- Compound gear in a servo's train, loose on a fixed 1.5 mm steel pin, greased, about 560 rpm.
- Datum: its underside on the pin's axis, z up.
- The pin rises from a fixed tower that stands inside this gear's space: radius 3 up to z 1.35, then radius 1.65 up to z 3.15.
- Driven from 8.7 away by 11 teeth, module 0.3, 20°, shift +0.35, z -0.3 to 1.85; reduction 47:11.
- Drives, on the same side and also 8.7 away, 33 teeth, module 0.4, 25°, shift -0.05, addendum 0.95, z 7 to 10.1, with 20 N at stall. That wheel's tip radius is 6.96. Below it is a pinion of 3.35 radius, from z 1.9.
- A fixed boss stands at z 10.25; up to z 3.25 the case's walls leave a radius of 7.48.
- 100,000 a year.

The tower fills the middle of the gear just where the driven teeth must be, so I shape the gear like a hat and let it cover the tower. A 6.6 mm hollow, 3.2 mm deep, clears the tower's foot by 0.3 mm. The 47-tooth wheel is the brim, 1.6 mm thick and 14.5 mm across.

Only the part above the tower can bear on the pin. That gives a bore 6.9 mm long, and with 0.03 mm of play the gear can cock by 0.25° at most.

The 10-tooth pinion sits on top. A neck of 2.6 mm radius, slightly wider than the tooth tips, backs the teeth from below against the 20 N. It ends at z 6.7, 0.3 mm under the big wheel that sweeps over it.

The gear is moulded in acetal, with both sets of teeth and the bore in one mould half, and gated at three points under the hat's wall.

The part in build123d (millimetres):

```python
"""Second gear."""

from collections import namedtuple
from functools import cache
from math import acos, cos, pi, radians, sin, tan
from build123d import *

wall_draft = 0.5
boss_draft = 1
inside_r = 0.4
lead_in = 0.3
Stage = namedtuple("Stage", "module pinion wheel pinion_shift wheel_shift pressure_angle addendum pinion_thin wheel_thin")
stage_2 = Stage(0.3, 11, 47, 0.35, -0.35, 20, 1, 0, 0.13)  # contact ratio 1.47
stage_3 = Stage(0.4, 10, 33, 0.3, -0.05, 25, 0.95, 0.04, 0.05)  # its shifts widen its centres to those of stage 2; contact ratio 1.24
flank_depth = 0.82  # share of the addendum below which the flanks run into a fully rounded root
deck_z = 22.5
gear_room = 0.25
gear_gap = 0.3
first_face, second_face, output_face, third_face = 1.1, 1.6, 4.8, 3.1
first_z = deck_z + gear_room
second_z = first_z + first_face + gear_gap
output_z = third_z = second_z + second_face + gear_gap
third_h = output_face + gear_gap + third_face
second_h = third_z + third_h - second_z
hat_bore, hat_wall, hat_deep, hat_top, neck_r = 6.6, 1, 3.2, 1.2, 2.6  # the second gear covers the tower, and its neck backs its pinion's teeth
pin_d = 1.5
pin_bore = 1.53
well_d, well_deep = 1.4, 0.25  # each gear's three gates break off in wells
second_gate_r = 4.5
ON = (Align.CENTER, Align.CENTER, Align.MIN)


def level(z):
    return Plane.XY.offset(z)


def polar(r, angle):
    return (r * cos(angle), r * sin(angle))


def post(r, z0, z1, taper=wall_draft):
    """A round boss or core pin of radius r at z0, slimmer toward z1."""
    end_r = r - abs(z1 - z0) * tan(radians(taper))
    with BuildPart() as pin:
        with BuildSketch(Plane.XZ):
            Polygon((0, z0), (r, z0), (end_r, z1), (0, z1), align=None)
        revolve()
    return pin.part


def mouth(r, z, way, size=lead_in):
    """The lead-in of a hole that runs up (1) or down (-1) from z."""
    return post(r + size, z, z + way * (size + 0.05), 45)


def circles_at(part, z, least_r):
    """A part's full circles at height z that are wider than least_r."""
    return part.edges().filter_by(GeomType.CIRCLE).filter_by(lambda e: e.is_closed and abs(e.arc_center.Z - z) < 0.01 and e.radius > least_r)


def teeth(stage, count, shift, thin, phase, z):
    """An involute spur gear's section, each root one arc that runs smoothly into both flanks; one tooth points along phase."""
    alpha, pitch_r, gap = radians(stage.pressure_angle), stage.module * count / 2, pi / count
    base_r, tip_r = pitch_r * cos(alpha), pitch_r + stage.module * (shift + stage.addendum)
    form_r = pitch_r + stage.module * (shift - flank_depth * stage.addendum)
    start_r = max(base_r, form_r)

    def half(r):
        roll = acos(min(base_r / r, 1))
        return (pi / 2 + 2 * shift * tan(alpha) - thin) / count + tan(alpha) - alpha - tan(roll) + roll

    opening = gap - half(start_r)
    lean = opening + acos(base_r / start_r)
    root_r = form_r * (cos(opening) - sin(opening) * (1 - sin(lean)) / cos(lean))
    flank = [start_r, start_r + 0.4 * (tip_r - start_r), tip_r]
    with BuildSketch(level(z)) as section:
        with BuildLine():
            for k in range(count):
                at = radians(phase) + 2 * gap * k
                for side in (-1, 1):
                    ThreePointArc([polar(r, at + side * half(r)) for r in flank])
                    if start_r > form_r:
                        Line(polar(form_r, at + side * half(start_r)), polar(start_r, at + side * half(start_r)))
                ThreePointArc([polar(tip_r, at + s * half(tip_r)) for s in (-1, 0, 1)])
                ThreePointArc([polar(form_r if s else root_r, at + gap + s * opening) for s in (-1, 0, 1)])
        make_face()
    return section.sketch


def pinion(stage, toward, z=0):
    return teeth(stage, stage.pinion, stage.pinion_shift, stage.pinion_thin, toward, z)


def wheel(stage, toward, z=0):
    return teeth(stage, stage.wheel, stage.wheel_shift, stage.wheel_thin, toward + 180 / stage.wheel, z)


def gate_wells(r, z, way):
    """Three shallow wells in a gear's face at z, sunk upward (1) or downward (-1)."""
    with BuildPart() as wells:
        with PolarLocations(r, 3):
            add(post(well_d / 2, z, z + way * well_deep, 20))
    return wells.part


@cache
def make_second_gear():
    with BuildPart() as gear:
        extrude(wheel(stage_2, 90), amount=second_face)
        add(post(hat_bore / 2 + hat_wall, second_face, hat_deep + hat_top, boss_draft))
        fillet(gear.faces().sort_by(Axis.Z)[-1].edges(), 0.8)
        neck_top = second_h - third_face - gear_gap
        add(post(neck_r, hat_deep + hat_top, neck_top, boss_draft))
        extrude(pinion(stage_3, 90, neck_top), amount=second_h - neck_top)
        add(post(hat_bore / 2, 0, hat_deep, boss_draft), mode=Mode.SUBTRACT)
        fillet(circles_at(gear, second_face, pin_d) + circles_at(gear, hat_deep, pin_d), inside_r)
        Cylinder(pin_bore / 2, second_h, align=ON, mode=Mode.SUBTRACT)
        add(mouth(pin_bore / 2, hat_deep, 1, 0.2), mode=Mode.SUBTRACT)
        add(gate_wells(second_gate_r, 0, 1), mode=Mode.SUBTRACT)
    return gear.part


result = make_second_gear()
```
